Five clamps per machine hold 48 mm tubes against the outside of a 2 mm sheet hopper wall: four on the cradle that carries the hopper, one on a grab handle. Inside the wall each clamp has a loose plate, 5 thick, and M8 lock nuts 9.2 high.

Worst case is a full hopper on a bump, with all of it hanging on the four cradle clamps: up to 2.4 kN on one, along the wall and square to the tube. The tube has a tolerance and paint on it, so the nuts need a few millimetres of spare thread. The nuts sit in damp fertilizer, and must come undone after years of that. Long ends inside would catch the granules. Yearly need: 1,500.

A U of 8 mm rod round the tube needs no weld to it, so the hopper can be lifted off. On the cradle it needs the help of a pin in the tube, as the last sum shows. It is stainless 304, because its ends stand in fertilizer. The nuts are stainless too, and such a pair can seize, so the thread gets anti-seize paste before the nuts go on. The rod is threaded at both ends while straight, then bent.

A centreline radius of (48 + 8) / 2 = 28 mm would put just 48 between the legs, which leaves no room for the tube's tolerance and paint. So the bend's radius is 28.4 mm, for 48.8 between the legs. They are 56.8 apart, and still pass through the wall's 9 mm holes, which are 56 apart, with 0.1 to spare at each.

Measured from the tube's centre, the wall starts at 24 mm, and the nut seats at 24 + 2 + 5 = 31 and ends at 40.2. The legs are 45 mm, and the nuts draw the wider bend 0.4 further onto a 48 mm tube, so they end at 45.4, which leaves 5.2 mm past the nut. The thread is 20 mm long and starts at 25.4, so the nut can go 5.6 mm further than its seat.

Shared by two legs of 36.6 mm² at the thread, 2.4 kN gives 33 MPa in shear. But the legs touch the tube only level with its centre, 25 mm from the middle of the wall, so they also bend: 1,200 × 25 = 30,000 N mm on each, over a section modulus of 31.2 mm³ at the thread, which starts there, is about 960 MPa, and 304 yields at about 210. Friction can't spare them: at a coefficient of 0.15 it takes 8 kN in each leg, which is 219 MPa.

So the U bolt alone can't hold a full hopper on a bump: its legs would be loaded to over four times their yield. The loose plate's designer is therefore asked for a 10 mm stainless pin at each cradle clamp, welded into the middle of the plate and standing 8 mm out of it, through the wall and into the tube. The designers of the hopper and the cradle are asked for its 10.2 mm holes, drilled through wall and tube together, with a plate on the U bolt's legs to guide the drill. The pin then takes the 2.4 kN at 31 MPa in shear, and the U bolt only holds the tube against the wall. Without the pins, these clamps mustn't carry a full hopper.

The model, in build123d:

```python
"""U bolt."""

from build123d import *

CRADLE_D = 48
U_BOLT_D = 8
U_BOLT_LEG = 45
TUBE_PLAY = 0.8  # for the tube's tolerance and paint
U_BOLT_R = (CRADLE_D + TUBE_PLAY + U_BOLT_D) / 2


def bent_tube(path, d, wall=0):
    with BuildSketch(Plane(path @ 0, z_dir=path % 0)) as section:
        Circle(d / 2)
        if wall:
            Circle(d / 2 - wall, mode=Mode.SUBTRACT)
    sweep(section.sketch, path)


def u_bolt_path():
    with BuildLine() as path:
        Line((0, -U_BOLT_R, -U_BOLT_LEG), (0, -U_BOLT_R, 0))
        ThreePointArc((0, -U_BOLT_R, 0), (0, 0, U_BOLT_R), (0, U_BOLT_R, 0))
        Line((0, U_BOLT_R, 0), (0, U_BOLT_R, -U_BOLT_LEG))
    return path.wire()


path = u_bolt_path()
with BuildPart() as bolt:
    bent_tube(path, U_BOLT_D)  # M8 for 20 at both ends, fitted with anti-seize paste

result = bolt.part
```
